A ring that stops an air cylinder's piston at the end of its travel, one at each end: 6,000 a year. It must absorb 0.31 J while 491 N keeps pushing, and the piston may travel no more than 1.2 mm after first contact, or metal meets metal.

Take the floor of its seat as datum. The seat is 22 mm across and 2 mm deep, with an undercut 22.8 mm across in its lowest 1.1 mm. The piston first touches at 3.2 mm. Parts up to 10 mm across pass through the middle.

Air enters through an arc in the floor, 2 mm wide on a 9.86 mm radius and 36° long. It must get out at any angle of the ring, and must reach under a piston that rests on it. The ring must stay put without glue. It works at -10 to +60 °C in greased air.

TPU of about 95 Shore A is stiff enough to stop the piston in so short a travel, and still soft enough to snap into the undercut. Moulding forms the lugs and vents at no extra step.

The ring is 19.5 mm outside and 12.5 inside, so it has room to bulge both ways. Its 176 mm² over 3.2 mm gives 1,650 N/mm at a modulus of 30 MPa, and the stop then uses about 1.0 mm of the 1.2. That margin is thin and needs a test when hot.

Eight lugs, 22.7 mm across and 1 mm thick, pass the 22 mm seat with 0.35 mm of squeeze a side. Each is 3 mm wide, less than the arc's length, so some of the arc always stays open. Four vents, 1.5 mm wide and 0.8 deep, cross the striking face and carry air under the resting piston.

The model, in CadQuery:

```python
"""Bumper. Back and snap lugs at z = 0, striking face up."""

import cadquery as cq

LEAD = 0.3                      # lead-in chamfers
BUMPER_D, BUMPER_ID = 19.5, 12.5        # free to bulge on both sides
BUMPER_SEAT_DEPTH, BUMPER_PROUD = 2, 1.2
BUMPER_T = BUMPER_SEAT_DEPTH + BUMPER_PROUD
UNDERCUT_D, UNDERCUT_W = 22.8, 1.1
LUGS, LUG_W = 8, 3              # snap into the undercut, and let the air pass between them
LUG_D, LUG_T = UNDERCUT_D - 0.1, UNDERCUT_W - 0.1
VENT_W, VENT_DEPTH, VENTS = 1.5, 0.8, 4         # let the air under the resting piston

lug_disc = cq.Workplane("XY").circle(LUG_D / 2).extrude(LUG_T).faces("<Z").edges().chamfer(LEAD)
lugs = (
    cq.Workplane("XY")
    .polarArray(LUG_D / 2, 0, 360, LUGS)
    .rect(LUG_D - BUMPER_ID, LUG_W)
    .extrude(LUG_T)
    .intersect(lug_disc)
)

result = (
    cq.Workplane("XY")
    .circle(BUMPER_D / 2)
    .extrude(BUMPER_T)
    .union(lugs)
    .faces(">Z")
    .workplane(origin=(0, 0, BUMPER_T))
    .hole(BUMPER_ID)
    .faces(">Z")
    .workplane(origin=(0, 0, BUMPER_T))
    .polarArray((BUMPER_D + BUMPER_ID) / 4, 180 / VENTS, 360, VENTS)
    .rect(BUMPER_D - BUMPER_ID, VENT_W)
    .cutBlind(-VENT_DEPTH)
)
```
